Design the core of a folding pot handle. Datum: the upright hinge line at mid-height of its channel.

The channel is 31 mm high and 3.2 mm deep inside, closed by the pot's wall of 85 mm radius. The core turns in it and must not slide out. A plastic grip 72 mm long and 6.5 mm thick is moulded over it from 44 mm out. The grip is a frame about 38 mm high at its root and 28 mm at its tip, with 8 mm rails, bowed at 104 mm radius to fold round the pot.

The pot's rim begins 25 mm above the datum, and a pan's rim lies 22.5 mm below. The handle lifts 18 N. It must stay put against 20 N·mm from its own weight, yet move under 5 N at the tip, 112 mm away. Steam and salt. Quantity: 100,000 a year.

One closed shape can be hinge pin, arm and spring, so I bend a loop from 3 mm 301 stainless spring wire. Its two ends point at each other in the channel, 4 mm apart. Each knee starts 0.8 mm inside the channel's end, which stops the loop from sliding out.

The knees bend at 4.5 mm radius. That puts the legs' outer sides 20.7 mm from the datum, inside both rims. The legs close by 5.5° each to follow the tapering grip, and run on across its end bar.

They bow at 104 mm like the grip. A tighter 25 mm radius after the knee gives the folded leg more room off the wall.

Friction does the holding. The wire former bends each knee and leg 2° further in than they sit, so the ends press aslant in the channel. I estimate 0.7 to 0.9 N at the tip, to be tested. The cut ends are chamfered 0.3 mm.

CAD program (FreeCAD, mm):

```python
"""Pot wire."""

import math

import FreeCAD as App
import Part
from FreeCAD import Vector

BRACKET_HEIGHT = 31
BOW = 104  # radius of legs and grips, so that they fold round the wall
LEAD_R, LEAD_ANGLE = 25, 7  # a short tighter bend after the knee keeps a folded leg off the wall
BOW_ANGLE = 54.5  # as far as the end bar
END_GAP, END_CHAMFER = 4, 0.3  # between and on the two ends
WIRE_D, WIRE_TAPER = 3, 5.5
KNEE = 1.5
KNEE_IN = 0.8  # a knee begins so far inside the channel, whose end keeps the handle at its height
bend = KNEE * WIRE_D
knee_z = BRACKET_HEIGHT / 2 - KNEE_IN


def arc_from(edge, toward, radius, angle):
    """An arc that goes on smoothly from the end of an edge and bends toward a direction, by an angle in degrees."""
    start = edge.valueAt(edge.LastParameter)
    along = edge.tangentAt(edge.LastParameter)
    side = toward - along * toward.dot(along)
    side.normalize()

    def point(degrees):
        a = math.radians(degrees)
        return start + along * (radius * math.sin(a)) + side * (radius * (1 - math.cos(a)))

    return Part.Arc(start, point(angle / 2), point(angle)).toShape()


def wire_path():
    """The upper half of a wire: its end stands on the z axis; the leg leaves along +x, falls, bows toward -y and turns down the end bar."""
    down = Vector(0, 0, -1)

    end = Part.LineSegment(Vector(0, 0, END_GAP / 2), Vector(0, 0, knee_z)).toShape()
    knee = arc_from(end, Vector(1, 0, 0), bend, 90 + WIRE_TAPER)
    lead = arc_from(knee, Vector(0, -1, 0), LEAD_R, LEAD_ANGLE)
    bow = arc_from(lead, Vector(0, -1, 0), BOW, BOW_ANGLE)

    turn = bow.tangentAt(bow.LastParameter).getAngle(down)
    corner = arc_from(bow, down, bend, math.degrees(turn))
    foot = corner.valueAt(corner.LastParameter)
    bar = Part.LineSegment(foot, Vector(foot.x, foot.y, 0)).toShape()
    return Part.Wire([end, knee, lead, bow, corner, bar])


path = wire_path()
profile = Part.Wire(
    Part.Circle(Vector(0, 0, END_GAP / 2), Vector(0, 0, 1), WIRE_D / 2).toShape()
)
half = path.makePipeShell([profile], True, False, 1)
end_face = min(half.Faces, key=lambda f: f.CenterOfMass.Length)
half = half.makeChamfer(END_CHAMFER, end_face.Edges)
result = half.fuse(half.mirror(Vector(0, 0, 0), Vector(0, 0, 1)))
Part.show(result)
```
